The front of a photo booth's box closes a rim of 1.5 mm aluminium sheet, 386 x 340 mm outside with 36 mm corners, and guests see and touch it all evening. From its centre, a 287 x 209 mm tablet is pressed against its back at 42 mm down and must show at least 265 x 175 mm of picture plus its own camera, which sits in the middle just above the picture. Around a camera lens at 114 mm up, two light boards of 112 x 74 mm stand 83 mm to each side, behind a white pane, and should light faces as broadly as the box allows. It works indoors, and 150 are needed a year.

I cut the face from the same 1.5 mm 5052 aluminium as the rim, so that the two weld together and take one powder coat. Laser cutting gives the outline and all openings in one pass, with no tool to pay for.

The screen window is 268 x 178 mm. That leaves 9.5 mm of tablet behind each side and 15.5 mm behind top and bottom to press on. A notch 62 mm wide and 10 high in its upper edge frees the tablet's camera. Cut plainly, the notch would leave two square corners of sheet where it meets the window, just where fingers slide off the screen, so I round both to 2 mm. All cut edges are deburred before the face is coated, as powder lies thin over a burr.

The light window takes nearly the full width, 364 x 92 mm with 28 mm corners. What remains is a border of 10 to 11 mm, which the welded rim stiffens. Between light window and camera notch an 11 mm bridge is left. It is only 62 mm long, and the pane bonded behind supports it.

The part in build123d (millimetres):

```python
"""Box face."""

from build123d import *

BOX_W, BOX_H, BOX_R, BOX_Z, BOX_T = 386, 340, 36, 1135, 1.5
SCREEN_W, SCREEN_H, SCREEN_Z, NOTCH_W, NOTCH_H = 268, 178, 1093, 62, 10
LIGHT_W = 364
LIGHT_H = 92
LIGHT_R = 28
LIGHT_Z = 1249


def window(at, w, h, r):
    """A cut-out in the open sketch."""
    with Locations(at):
        RectangleRounded(w, h, r, mode=Mode.SUBTRACT)


with BuildPart() as plate:
    with BuildSketch():
        RectangleRounded(BOX_W, BOX_H, BOX_R)
        window((0, SCREEN_Z - BOX_Z), SCREEN_W, SCREEN_H, 2)
        window((0, SCREEN_Z - BOX_Z + SCREEN_H / 2), NOTCH_W, 2 * NOTCH_H, 2)  # for the tablet's own camera
        window((0, LIGHT_Z - BOX_Z), LIGHT_W, LIGHT_H, LIGHT_R)
    extrude(amount=BOX_T)  # all cut edges are deburred before coating
    top = SCREEN_Z - BOX_Z + SCREEN_H / 2
    corners = plate.edges().filter_by(Axis.Z).filter_by_position(Axis.Y, top - 1, top + 1)
    fillet(corners.filter_by_position(Axis.X, -NOTCH_W / 2 - 1, NOTCH_W / 2 + 1), 2)  # where the notch meets the window, and fingers slide off the screen

result = plate.part
```
